The operator must read a robot's state from any side by a coloured band of light round its wrist. This part is that band.

- It sits on a step of the wrist body, Ø81, between the step's shoulder and a Ø85 end plate 5 mm away.
- Outside it continues the arm's Ø85 without a ledge.
- Light reaches it through six Ø3 openings in the step, centred 3.3 mm from the end plate, at 45°, 90°, 135°, 225°, 270° and 315°. Single bright dots should not show.
- Nothing may seep in behind it.
- Knocks, coolant mist and wiping with cleaner.
- 1,000 a year.

The ring has to look like one band, though the brief lights it from six points, and two of the gaps between them are 90° wide. I mould it in a diffusing grade of transparent polyamide 12, which scatters the light and takes knocks better than acrylic would. A turned ring would need polishing, and at 1,000 a year a small single-cavity mould is reasonable.

The ring can't blend those six points by itself. A diffuser blends points of light only from about as far off as they lie apart, here 32 and 64 mm, and the ring's outer face is 2 mm from the openings: six bright dots would show. So I ask the wrist body's designer for a groove round the step, 3 mm wide, 1.5 mm deep and centred on the openings. In it a flexible strip of three-colour LEDs replaces the six points. The LEDs are at most 2.5 mm apart, also where the strip's ends meet, and the strip is at most 1 mm thick. They then lie about 2.5 mm behind the ring's outer face, as far as they lie apart, and blend. The ring makes one band only with this strip. Its leads go in through one of the openings, and the other five can be left out. Of the designer of the board that lights the openings I ask a socket for these leads.

Polycarbonate would take knocks too, but the amines in many coolants, and alkaline cleaners, craze it. Polyamide 12 withstands both.

The wall is an even 1.6 mm, so it cools without sink marks and dims the light alike all round. Inside, 0.3 to 0.4 mm is left to the Ø81 step for clear silicone, which beds and seals the ring and fills the groove over the strip. It must be an alkoxy-curing one, as the acid or oxime that most others give off corrodes the strip's copper. The ring is 4.75 mm high in a 5 mm space, so the end plate never clamps it.

Both faces taper by 0.1 mm on the radius over that height, enough for the ring to leave the mould. The larger end, Ø85, lies next to the end plate, where a ledge would show most.

The model, in build123d:

```python
"""Light ring, moulded in a diffusing grade of transparent polyamide 12. Its axis is z; the step's shoulder lies at z = -94 and the end plate at z = -99."""

import math
from build123d import *

class Sizes:
    """A set of named sizes."""

    def __init__(self, **sizes):
        vars(self).update(sizes)


DRAW = 0.1  # for the arm's screwed seams, of which this ring uses only the wrist's outer radius
SHOULDER_SEAM = Sizes(name="Shoulder", band_name="Shoulder band", r=74.5, ring=9.4, band=10, rubber=0.9, grip=0.7, spigot=67.5, bore=61, screw=(4, 12), screws=32, dowel=(3, 12))
ELBOW_SEAM = Sizes(name="Elbow", band_name="Elbow band", r=59, ring=3.4, band=10, rubber=0.8, grip=0.45, spigot=52, bore=46, screw=(4, 12), screws=12, dowel=(3, 8))
ARM_SEAM = Sizes(name="Arm", band_name="Elbow band", r=59, ring=3.4, band=10, rubber=0.8, grip=0.45, spigot=54.5, bore=48, screw=(4, 10), screws=20, dowel=None)
ROOT_SEAM = Sizes(**vars(ARM_SEAM) | {"screws": 32})
FORE_SEAM = Sizes(name="Wrist", band_name="Forearm band", r=42.5, ring=3.4, band=10, rubber=0.8, grip=0.45, spigot=38, bore=31.5, screw=(4, 10), screws=20, dowel=None, depth=22)
WRIST_SEAM = Sizes(name="Wrist", band_name="Wrist band", r=42.5, ring=2.3, band=7.8, rubber=0.8, grip=0.45, spigot=38, bore=33, screw=(3, 8), screws=8, dowel=(2.5, 6))
SPIGOT_GAP = 0.2
BAND_LIP = 0.6
for s in (SHOULDER_SEAM, ELBOW_SEAM, ROOT_SEAM, ARM_SEAM, FORE_SEAM, WRIST_SEAM):
    s.band_top = s.ring + s.band
    s.skirt = s.band_top + BAND_LIP
    s.depth = getattr(s, "depth", s.skirt - 0.5)
    s.length = s.depth - SPIGOT_GAP
    s.row = s.ring + s.band / 2 - DRAW
    s.dowel_at = (s.spigot + s.bore) / 2
END = Sizes(ring_at=-94, bottom=-99, ring=40.5, disc=6, bolts=36.5, screws=8, port_at=-75, port_face=39, port_seat=14, port=8, flat=41,
            sockets=(60, -60), buttons=(-115, -160), board=31, board_posts=(20, 160, 250), board_bolts=25, pilot=1.5, spacer=3, tie_post=(-21, -6), pipe=(3, 9))


def chamfered(points):
    """A line of points; a third number breaks that corner by so much."""
    out = []
    for k, (x, y, *size) in enumerate(points):
        for other in (points[k - 1], points[(k + 1) % len(points)]) if size else ():
            share = size[0] / math.dist((x, y), other[:2])
            out.append((x + (other[0] - x) * share, y + (other[1] - y) * share))
        if not size:
            out.append((x, y))
    return out


def half_section(points):
    """A face to revolve about z, from (radius, height) points."""
    return Face(Wire.make_polygon([(r, 0, z) for r, z in chamfered(points)]))


def light_ring_profile():
    return [(END.ring + 0.4, END.bottom + 0.25), (WRIST_SEAM.r, END.bottom + 0.25), (WRIST_SEAM.r - 0.1, END.ring_at), (END.ring + 0.3, END.ring_at)]


with BuildPart() as ring:
    revolve(half_section(light_ring_profile()), Axis.Z)

result = ring.part
```
